An ER32 collet must not be twisted while its nut is tightened. This ring sits between them: it stands still with the collet, and the nut turns round it.

Interfaces, measured from the nut's rear face:
- Nut: counterbore 35.3 mm, 7.5 mm deep, then a 28 mm bore. The ring pushes on the counterbore's floor.
- Retaining wire: 0.8 mm thick at 4 mm, in a nut groove of 36.3 mm. It must close far enough to pass the 35.3 mm counterbore during fitting.
- Collet: head 33 mm across with a groove behind it, and a front cone of 30° a side. The head is tilted in by hand, and the ring must draw the collet out on release.
- Collet closure: 1 mm on the diameter.
- Cutters up to 20 mm pass through.

Push is about 23 kN, with sliding at the front face, in coolant. Annual quantity 600.

High pressure with sliding suits hardened 100Cr6. The ring is turned, its lip milled, then hardened and ground.

It is 35.2 mm outside, 0.1 mm under the counterbore, so it turns freely. A 30° seat narrows from 33.1 to 28 mm and matches the collet's cone.

A full lip would not let the 33 mm head in. The lip is therefore a crescent: a 32.8 mm circle cut 1 mm off centre, and open on one side. The head tilts under it and clicks past. At its widest the lip stands 1.3 mm inward, enough to catch the head on release. Ahead of it a 33.4 mm cavity takes the rim of the head.

The wire's groove is 33.5 mm at its floor, deep enough for the wire to vanish while the ring enters the nut. Walls at cavity and groove go down to about 0.8 mm.

The model, in CadQuery:

```python
"""Sliding ring."""

from math import radians, tan
import cadquery as cq

EDGE = 0.5
ER_CONE = 30
NUT_THREAD = 40
NUT_BORE = 28
RING_D = 35.2
RING_BACK = 0.1
RING_FRONT = 7.5
RING_LAND = 0.7
LIP_D, LIP_OFFSET, LIP_ENDS, LIP_CUT = 32.8, 1, 8, 1.4  # a crescent that the ER32 collet's 33 head clicks past
LIP_FRONT, CAVITY_D, CAVITY_W = 1.3, 33.4, 1.1  # free in the ER32 collet's groove over 1 mm of closure
SEAT_D = NUT_BORE + 2 * (RING_FRONT - RING_LAND - LIP_FRONT - CAVITY_W) * tan(radians(ER_CONE))
WIRE_AT = 4
RING_GROOVE = (33.5, 0.9)


def turned(*outline):
    """A solid of revolution about Z from (diameter, z) corners."""
    return (
        cq.Workplane("XZ")
        .polyline([(d / 2, z) for d, z in outline])
        .close()
        .revolve(360, (0, 0, 0), (0, 1, 0))
    )


def ring(bore, outside, z, length):
    return cq.Workplane("XY", origin=(0, 0, z)).circle(outside / 2).circle(bore / 2).extrude(length)


slider = turned((0, RING_BACK), (RING_D, RING_BACK), (RING_D, RING_FRONT - EDGE), (RING_D - 2 * EDGE, RING_FRONT),
                (NUT_BORE, RING_FRONT), (NUT_BORE, RING_FRONT - RING_LAND), (SEAT_D, LIP_FRONT + CAVITY_W),
                (CAVITY_D, LIP_FRONT + CAVITY_W), (CAVITY_D, LIP_FRONT), (0, LIP_FRONT))
slider = slider.cut(cq.Workplane("XY").center(LIP_OFFSET, 0).circle(LIP_D / 2).extrude(LIP_CUT))
slider = slider.cut(
    cq.Workplane("XY")
    .center(LIP_ENDS + RING_D / 2, 0)
    .box(RING_D, RING_D, LIP_CUT, centered=(True, True, False))
)
slider = slider.cut(ring(RING_GROOVE[0], NUT_THREAD, WIRE_AT - RING_GROOVE[1] / 2, RING_GROOVE[1]))

result = slider
```
